Right side frame of a benchtop analyzer. It ties base, partition and rear panel together and carries the outer covers. 500 a year, indoors.

Datum: y from the machine's middle, back positive; z from the bench. The outer face lies at x 265.

- Base top, z 31, threaded: M4 at x 254, y −160, −40, 80.
- Partition, threaded, inside: M4 at y 205, z 55, 220, 370.
- Rear panel, inner face y 266.5: M4 at x 253, z 60, 240, 415.
- Covers, M4 screws from outside at (y, z): (−180, 80), (−10, 80), (238, 100), (238, 390), (0, 325), (−200, 122), (−60, 122), (−15, 225), (−52, 318), (−60, 350), (−1, 391), (98, 426), (160, 437), (245, 437).
- Printer cradle, threaded, inside: M3 at (−28, 347), (38, 371), (104, 395).
- Apron, 1.5 thick, leaning under by 22°: M3 at x 244, outer face point (−248, 74). Its top, z 125.5, turns back to y −259 across this frame's plane.
- The top cover rises at 20° from (−90, 372) to z 450.
- Fascia, 1.5 thick, and trim, 2.5 thick, cross this frame's plane in front. Their outer faces run through (y, z): (−90, 370), (−147, 350), (−147, 305), (−146, 176), (−262, 167), (−275, 141).

Everything meets this frame on one upright plane or just round its edges, so one bent sheet can do it: 2 mm galvanised steel, cut by laser.

Three flanges turn inward. The foot flange is 280 mm long and the rear one 392 mm, both 22 mm wide, which puts the screws near their middle. A short one, 47 x 30 mm, follows the apron's 22° slope. Notches 2 mm wide and 5 mm deep at the flange ends let the bends form without tearing.

An M4 thread has a pitch of 0.7 mm, so 2 mm of sheet would hold fewer than three turns. Where this frame must carry the thread, the holes are 5.4 mm for M4 clinch nuts and 4.2 mm for the apron's M3. Where the neighbour has the thread, they are plain clearance holes.

The top edge stays 4 mm under the cover's outer face. A window of 150 x 260 mm with 12 mm corners takes out 0.6 kg between the screw positions.

The part in CadQuery (millimetres):

```python
"""Right frame. Origin: on its outer face."""

import math
import cadquery as cq


def turned(y, z, angle):
    a = math.radians(angle)
    return y * math.cos(a) - z * math.sin(a), y * math.sin(a) + z * math.cos(a)


CLEAR = {2.5: 2.9, 3: 3.4, 4: 4.5, 5: 5.5, 6: 6.6}
CLINCH_HOLE = {3: 4.2, 4: 5.4}
FRAME_T, SKIN_T = 2, 1.5  # steel sheet of the frame and of the covers
HEIGHT = 450
ROOF_ANGLE, ROOF_Y, ROOF_Z = 20, -90, 372  # the sloping top and its front edge
CREST_S = (HEIGHT - ROOF_Z) / math.sin(math.radians(ROOF_ANGLE))
REAR_Y = 268  # outside of the rear panel


def roof(s, n=0):
    """(y, z) of the point s up the sloping top and n above it."""
    y, z = turned(s, n, ROOF_ANGLE)
    return ROOF_Y + y, ROOF_Z + z


def roof_z(y, n=0):
    a = math.radians(ROOF_ANGLE)
    return ROOF_Z + (y - ROOF_Y) * math.tan(a) + n / math.cos(a)


FOOT_H = 25
BASE_T = 6
BASE_Z = FOOT_H + BASE_T
FRAME_X = 265  # outside of the side frames
FRAME_FLANGE, FRAME_FOOT_SPAN, FRAME_REAR_SPAN = 22, (-180, 100), (40, 432)
FRAME_FOOT_AT = [(254, y) for y in (-160, -40, 80)]
FRAME_WINDOW = [(25, 60), (175, 60), (175, 320), (25, 320)]
REAR_SCREW_AT = [(253, z) for z in (60, 240, 415)]
PARTITION_Y = 192
PARTITION_SIDE_AT = [(PARTITION_Y + 13, z) for z in (55, 220, 370)]
APRON_TOP = (-269, 125.5)
APRON_ANGLE = 22
APRON_SCREW_X = 244
APRON_SCREW_Z = 74
APRON_WAY = cq.Vector(0, *turned(-1, 0, APRON_ANGLE))


def apron(z, inward=0):
    """(y, z) on the apron's face, or on a plane so far behind it."""
    a = math.radians(APRON_ANGLE)
    return APRON_TOP[0] + (APRON_TOP[1] - z) * math.tan(a) + inward / math.cos(a), z


CHEEK_SCREW_AT = [(-180, 80), (-10, 80), (238, 100), (238, 390), (0, 325)]
TRIM_SCREW_AT = [(-200, 122), (-60, 122), (-15, 225)]
FASCIA_SCREW_AT = [(-52, 318), (-60, 350)]
TOP_SCREW_AT = [roof(90, -13), roof(195, -13), (160, HEIGHT - 13), (245, HEIGHT - 13)]
CRADLE_SCREW_AT = [(s, -45) for s in (50, 120, 190)]
COVER_SCREW_AT = CHEEK_SCREW_AT + TRIM_SCREW_AT + FASCIA_SCREW_AT + TOP_SCREW_AT


def bore(plane, points, d, depth):
    return plane.pushPoints(points).circle(d / 2).extrude(depth)


def flange(sheet, a, b, width, t):
    """A square flange with its bend reliefs, on the edge a-b of a sheet that lies under the YZ plane and left of a-b."""
    start, run = cq.Vector(0, *a), cq.Vector(0, *b) - cq.Vector(0, *a)
    across, root = cq.Plane(start, cq.Vector(1, 0, 0).cross(run), run), 2.5 * t
    relief = (
        cq.Workplane(across)
        .workplane(offset=-t)
        .moveTo((root - t) / 2, 0)
        .rect(root + t, 2 * t)
        .extrude(run.Length + 2 * t)
    )
    bend = (
        cq.Workplane(across)
        .moveTo(root, 0)
        .lineTo(2 * t, 0)
        .tangentArcPoint((0, -2 * t), relative=False)
        .lineTo(0, -width)
        .lineTo(t, -width)
        .lineTo(t, -2 * t)
        .tangentArcPoint((2 * t, -t), relative=False)
        .lineTo(root, -t)
        .close()
        .extrude(run.Length)
    )
    return sheet.cut(relief).union(bend)


back, low, high = REAR_Y - SKIN_T, apron(BASE_Z, SKIN_T), apron(112, SKIN_T)
shape = [low, (back, BASE_Z), (back, HEIGHT - 4), (roof(CREST_S, -4)[0], HEIGHT - 4), (-133, roof_z(-133, -4)), (-133, 160), (-240, 132), high]

window = cq.Workplane("YZ").polyline(FRAME_WINDOW).close().extrude(-FRAME_T).edges("|X").fillet(12)
frame = cq.Workplane("YZ").polyline(shape).close().extrude(-FRAME_T).cut(window)

frame = flange(frame, *[(y, BASE_Z) for y in FRAME_FOOT_SPAN], FRAME_FLANGE, FRAME_T)
frame = flange(frame, *[(back, z) for z in FRAME_REAR_SPAN], FRAME_FLANGE, FRAME_T)
frame = flange(frame, apron(APRON_SCREW_Z + 22, SKIN_T), apron(APRON_SCREW_Z - 22, SKIN_T), 30, FRAME_T)

side = cq.Workplane("YZ")
foot = cq.Workplane("XY", origin=(-FRAME_X, 0, BASE_Z))
rear = cq.Workplane("XZ", origin=(-FRAME_X, back, 0))
apron_spot = cq.Vector(APRON_SCREW_X - FRAME_X, *apron(APRON_SCREW_Z)) - APRON_WAY * SKIN_T
front = cq.Workplane(cq.Plane(apron_spot, (1, 0, 0), APRON_WAY))

frame = (
    frame.cut(bore(side, COVER_SCREW_AT, CLINCH_HOLE[4], -FRAME_T))
    .cut(bore(side, PARTITION_SIDE_AT, CLEAR[4], -FRAME_T))
    .cut(bore(side, [roof(*at) for at in CRADLE_SCREW_AT], CLEAR[3], -FRAME_T))
    .cut(bore(foot, FRAME_FOOT_AT, CLEAR[4], FRAME_T))
    .cut(bore(rear, REAR_SCREW_AT, CLINCH_HOLE[4], FRAME_T))
    .cut(bore(front, [(0, 0)], CLINCH_HOLE[3], -FRAME_T))
)

result = frame
```
